Grippers and welding guns bolt to this part, the last piece of a 210 kg robot arm. The arm is hired out, so tools are changed often. Heights are from the output face of the reducer that turns it.

- Tool side, at 22 mm: ISO 9409-1-160-6-M10, with a 200 mm outside, a 100 mm H7 centring recess, six M10 on 160 mm and one 10 mm H7 pin hole.
- Reducer side: a 148 mm hub, which stands 6 mm out of the reducer's case, with twelve M8 on 130 mm.
- The reducer's fixed case is 170 mm across and ends 6 mm behind the output face. A shaft seal lies open between hub and case.
- Grease is filled through the centre, by an M8 × 1 plug.
- A zeroing pin reads a conical notch, 8 mm across, in the 200 mm rim at −4 mm.
- Load: 210 kg centred 300 mm ahead; 1.3 kN m of torque.
- 1,200 a year.

Tools will be bolted on and off for years, so threads and pin hole need a strong steel: 42CrMo4. The shape is round, so it is turned. The holes are then drilled, tapped and reamed.

The plate is 22 mm thick from hub to tool face. The recess is 8 mm deep, which leaves 14 mm for the grease plug to sit flush below any tool. The M8 heads sink 9 mm into 14 mm pockets between the recess and the tool's threads, and clamp 13 mm of steel. The payload's 210 × 9.81 × 0.322 = 663 N m adds about 1.7 kN to the worst screw.

The back is stepped. A 4 mm register centres the plate on the reducer's hub. Outside it a skirt, 174 mm inside, reaches back to −14 mm. It overlaps the fixed case by 8 mm with 2 mm of air all round, so spatter and water don't strike the seal directly. The skirt also gives the rim enough width for the notch at −4 mm.

The M10 threads are 14 mm deep and blind, which keeps dirt out of the back.

The part in FreeCAD (millimetres):

```python
"""Tool flange."""

import math
import FreeCAD as App
import Part
from FreeCAD import Vector

UP = Vector(0, 1, 0)
NEAR = Vector(0, 0, 1)


def polar(r, angle, z=0):
    return Vector(r * math.cos(math.radians(angle)), r * math.sin(math.radians(angle)), z)


def ring(r, count, z=0):
    """Points evenly round the z axis, the first half a step from the x axis."""
    return [polar(r, 360 * k / count + 180 / count, z) for k in range(count)]


FLANGE_OUT = 230
PITCH = {3: 0.5, 4: 0.7, 5: 0.8, 6: 1, 8: 1.25, 10: 1.5, 12: 1.75, 16: 2, 20: 2.5, 24: 3}
CLEAR = {3: 3.4, 4: 4.5, 5: 5.5, 6: 6.6, 8: 9, 10: 11, 12: 13.5, 16: 17.5, 24: 26}
NOTCH_D = 8
NOTCH_DEEP = 0.2
TWIST_HUB_R = 74
TWIST_OUT = 44
TWIST_HUB_SCREWS = (65, 12)  # radius, count
PILOT = 4
A6_FACE_X = -164
FLANGE_R = 100
A6_GAUGE_X = -204  # it reads a notch in the tool flange's rim
FLANGE_T, FLANGE_EDGE = FLANGE_OUT + A6_FACE_X - TWIST_OUT, 0.8
FLANGE_PROFILE = [(0, 0), (TWIST_HUB_R, 0), (TWIST_HUB_R, -PILOT), (87, -PILOT), (87, -14), (FLANGE_R, -14), (FLANGE_R, FLANGE_T), (50, FLANGE_T), (50, FLANGE_T - 8), (0, FLANGE_T - 8)]


def spin(points):
    """A solid from a profile of (radius, height) points beside the z axis."""
    corners = [Vector(r, 0, z) for r, z in points]
    face = Part.Face(Part.makePolygon(corners + corners[:1]))
    return face.revolve(Vector(0, 0, 0), Vector(0, 0, 1), 360)


def drilled_depth(kind, d, depth):
    """How far the drill's full diameter goes in a blind hole."""
    return depth + {"tap": 2.5 * PITCH.get(d, 0), "ream": 1.5}.get(kind, 0)


def blind_hole(kind, at, d, depth, way=NEAR):
    """The tool for a blind, tap or ream hole that opens toward `way`."""
    r = d / 2
    core = {"tap": (d - PITCH[d]) / 2, "ream": r - 0.1, "blind": r}[kind]
    end = drilled_depth(kind, d, depth)
    points = [(0, 0), (r, 0), (r, -depth), (core, -depth), (core, -end), (0, -end - core * math.tan(math.radians(20)))]
    tool = spin(list(dict.fromkeys(points)))
    tool.Placement = App.Placement(at, App.Rotation(NEAR, way))
    return tool


def flat_hole(at, d, depth):
    return Part.makeCylinder(d / 2, depth, at, Vector(0, 0, -1))


def chamfered(points, edge):
    """A counter-clockwise profile with its outer corners broken."""
    out = []
    for before, at, after in zip([points[-1], *points], points, [*points[1:], points[0]]):
        p = Vector(*at, 0)
        back, ahead = Vector(*before, 0) - p, Vector(*after, 0) - p
        sharp = at[0] > 0 and ahead.cross(back).z > 0 and min(back.Length, ahead.Length) > 1.1 * edge
        if sharp:
            for way in (back, ahead):
                q = p + way.normalize() * edge
                out.append((q.x, q.y))
        else:
            out.append(at)
    return out


flange = spin(chamfered(FLANGE_PROFILE, FLANGE_EDGE))

# for the A6 reducer's grease; its plug lies flush with the recess's floor
filler = flat_hole(Vector(0, 0, FLANGE_T - 8), 8, FLANGE_T - 8)
notch = blind_hole("blind", Vector(0, FLANGE_R, A6_FACE_X - TWIST_OUT - A6_GAUGE_X), NOTCH_D, NOTCH_DEEP, UP)
heads = [flat_hole(at, 14, 9) for at in ring(*TWIST_HUB_SCREWS, FLANGE_T)]
screws = [flat_hole(at, CLEAR[8], FLANGE_T - 9) for at in ring(*TWIST_HUB_SCREWS, FLANGE_T - 9)]
tool = [blind_hole("tap", at, 10, 14) for at in ring(80, 6, FLANGE_T)]
pin = blind_hole("ream", Vector(80, 0, FLANGE_T), 10, 12)

for cuts in ([filler, notch], heads, screws, [*tool, pin]):
    flange = flange.cut(cuts)

result = flange
Part.show(result)
```
